People steer a 100 kg lifting aid by two level handles, one on each side of a control box. This job is the core of one handle.

At its inner end it joins a flat steel plate, 6.35 mm thick, which is screwed to the box. Over it goes a bought rubber grip, 34 mm outside, made for a 25.4 mm bar and closed at the outer end; its hollow is 142.5 mm deep. The grip should be filled to its end so that it cannot fold.

The hardest push we design for is 150 N, in any direction, at the very tip with the arm's brakes on. Hands are on it all day over two shifts, indoors. With two on each machine, the need is 120 a year.

The grip calls for 25.4 mm, a stock tube size, so each core is simply sawn from S235 tube and welded to its plate. A solid bar would only add weight that the operator has to swing.

The length is 148.5 mm: 142.5 mm fills the grip, and 6 mm stays bare at the plate for the weld bead.

The wall is 2.4 mm. A push of 150 N at the tip bends the root with 150 × 0.1485 = 22 N m. The tube's section modulus is 913 mm³, so the stress is 24 MPa, about a tenth of the steel's yield. That reserve is welcome on something people will lean on.

The ends are cut square and deburred, so the rubber slides on without tearing. No holes or threads are needed, because the stretched grip holds by itself.

The part in FreeCAD (millimetres):

```python
"""Handlebar."""

import FreeCAD as App
import Part
from FreeCAD import Vector

T2 = 1.9
T6 = 6.35
T13 = 12.7
CASE_W = 282
FRAME_GAP = 1
SIDE_BAR_X = CASE_W / 2 - T2 - FRAME_GAP - T13 / 2
BAR_D = 25.4
BAR_WALL = 2.4
GRIP_SPAN = 592
GRIP_X = SIDE_BAR_X + T13 / 2
HANDLEBAR_L = GRIP_SPAN / 2 - GRIP_X - T6 - 3

outer = Part.makeCylinder(BAR_D / 2, HANDLEBAR_L)
bore = Part.makeCylinder(BAR_D / 2 - BAR_WALL, HANDLEBAR_L)
bar = outer.cut(bore)

result = bar
Part.show(result)
```
